An upright linear axis has its screw and rail in an open channel. A fixed cover is needed over it, while the carriage moves past underneath and on both sides. Heights are from the base's underside.

- The gap between the motor's seat and the end cap is 465 mm long.
- It rests at each end on a face 59 mm up. Each face has two M4 threads, 31 mm apart; the two pairs are 444 mm apart.
- The carriage's bridge passes below, 57.5 mm up over the middle 52 mm and falling away towards the sides.
- The carriage's wings pass at 43 mm on either side of the centre plane.
- A tool plate passes over it, 66 mm up.
- A 30 N push by hand at the middle must not make it touch the carriage.
- Indoors, light dust, in plain view.
- 500 a year.

With supports only at its ends, this cover is a beam 444 mm long, and stiffness decides its section. I extrude it in 6063: the section is constant, and a year takes 232 m of profile.

The crown is 4 mm thick and lies between the 59 mm supports and a top at 63 mm, 3 mm below the tool plate. Sloping flanks run down to short lips, 2 mm thick, which put metal away from the middle of the section. That gives a second moment of about 880 mm⁴. A 30 N push then bends it 30 × 444³ / (48 × 69,000 × 880) = 0.9 mm, inside the 1.5 mm to the bridge.

At 83 mm wide it clears each wing by 1.5 mm. It is sawn and squared to 464.6 mm, 0.2 mm short at each end. Four countersunk M4 screws keep the top smooth, and it is anodised.

The part in CadQuery (millimetres):

```python
"""Z cover."""

import cadquery as cq

EDGE = 0.5
COVER_T = 4
COVER_STEP = 1
COVER_DROP = 5
LIP_DROP = 9
LIP_T = 2
COVER_END_PLAY = 0.2


class Z:
    """The upright module: its screw lies off the middle, beside one 20 mm rail."""

    height = 63
    start, end = 10, 475
    cover_half, crown_half, cover_start, cover_screw_x, cover_screw_y = 41.5, 21, 10, 10.5, 15.5


CLEARANCE = {3: 3.4, 4: 4.5, 5: 5.5, 6: 6.6}
SUNK_HEAD = 2.24
BOTH = (-1, 1)


def symmetric(corners):
    return [*corners, *[(-u, v) for u, v in reversed(corners)]]


def cover_back(m):
    """One side of the outer face, from the lip up to the crown."""
    return [(m.cover_half, m.height - COVER_DROP), (m.crown_half + 2, m.height - COVER_STEP), (m.crown_half, m.height)]


def cover_section(m):
    """A raised crown, sloping flanks and a short lip."""
    top, edge = m.height, m.cover_half
    return symmetric([(m.crown_half + 5, top - COVER_T), (edge - LIP_T, top - COVER_DROP - LIP_T), (edge - LIP_T, top - LIP_DROP),
                      (edge, top - LIP_DROP), *cover_back(m)])


def cover_holes(m):
    ends = (m.cover_start + m.cover_screw_x, m.end - m.cover_screw_x)
    return [(x, side * m.cover_screw_y) for x in ends for side in BOTH]


m = Z
shoulder_z = m.height - COVER_DROP

part = (
    cq.Workplane("YZ")
    .workplane(offset=m.cover_start + COVER_END_PLAY)
    .polyline(cover_section(m))
    .close()
    .extrude(m.end - m.cover_start - 2 * COVER_END_PLAY)
)

# lip edges, then the outer shoulders
part = part.edges("|X").filter(lambda e: e.Center().z < shoulder_z - 1).fillet(EDGE)
part = part.edges("|X").filter(lambda e: abs(e.Center().z - shoulder_z) < 0.01).fillet(2)

# countersunk M4 screws
result = (
    part.copyWorkplane(cq.Workplane("XY", origin=(0, 0, m.height)))
    .pushPoints(cover_holes(m))
    .cskHole(CLEARANCE[4], SUNK_HEAD * 4, 90)
)
```
